A satellite antenna stands on a short pole above a tubular aluminium post on a boat's foredeck. This part closes the post and carries the pole.

Heights from the tube's top end:
- Post: 32 mm outside, 26 mm bore. One 6.6 mm hole in its side, 17 mm down, for an M6 × 16 screw.
- Pole: 22 mm across, with a flat foot at +5 mm and an M8 thread 16 mm deep in it.
- The antenna weighs 0.45 kg. Allow for a 100 N knock, 130 mm above the pole's foot.
- The pole must unscrew for transport and stand square when tight.
- Rain and salt spray must stay out of the post's top.
- One a boat, 12 a year.

Post and pole are round and on one axis, so this is a lathe part. I use 6061, an aluminium alloy like the post's, to avoid a galvanic pair in salt spray, and anodise it.

A spigot 25 mm long and 25.9 mm across fits the bore with 0.1 mm to spare. Above it a 5 mm collar, as wide as the tube, covers its end and gives the pole a flat seat. A radial M6 thread, 17 mm down, meets the hole in the post. Metal on metal doesn't keep spray out, so the spigot and the collar's underside are glued in with polyurethane adhesive sealant, and the screw's head is bedded in it too.

On top stands an M8 stud, 14 mm long, so it doesn't bottom in the pole's 16 mm thread. A 6 mm neck at its root lets the pole screw right down onto the collar. The knock makes 13 N m. Levered over the pole's 11 mm radius, that pulls the neck with 1.2 kN, or 42 MPa.

The part in CadQuery (millimetres):

```python
"""Post plug."""

import cadquery as cq

PITCH = {3: 0.5, 4: 0.7, 5: 0.8, 6: 1, 8: 1.25, 10: 1.5, 12: 1.75, 16: 1.5, 20: 1.5, 22: 1.5}  # M16 to M22 are fine threads
POST_TUBE = (32, 3)
POST_SCREW_DROP = 17
PLUG_RELIEF = (6, 2.65)
PLUG_SPIGOT = 25


def tapped(size, at, depth):
    """A blind thread, with its tap drill three pitches deeper."""
    core, deep = size - PITCH[size], depth + 3 * PITCH[size]
    return (
        cq.Workplane("XY", origin=at)
        .polyline([(0, 0), (size / 2, 0), (size / 2, depth), (core / 2, depth), (core / 2, deep), (0, deep + 0.3 * core)])
        .close()
        .revolve(360, (0, 0, 0), (0, 1, 0))
    )


lead = 0.5
spigot_d = POST_TUBE[0] - 2 * POST_TUBE[1] - 0.1

spigot = cq.Workplane("XY", origin=(0, 0, -PLUG_SPIGOT)).circle(spigot_d / 2).extrude(PLUG_SPIGOT).faces("<Z").chamfer(lead)
flange = cq.Workplane("XY").circle(POST_TUBE[0] / 2).extrude(5).faces("<Z or >Z").chamfer(lead)
stud = cq.Workplane("XY", origin=(0, 0, 5)).circle(8 / 2).extrude(14).faces(">Z").chamfer(lead)
relief = cq.Workplane("XY", origin=(0, 0, 5)).circle(8 / 2).circle(PLUG_RELIEF[0] / 2).extrude(PLUG_RELIEF[1])

result = (
    spigot.union(flange)
    .union(stud)
    .cut(relief)
    .cut(tapped(6, (0, -spigot_d / 2, -POST_SCREW_DROP), 15))
)
```
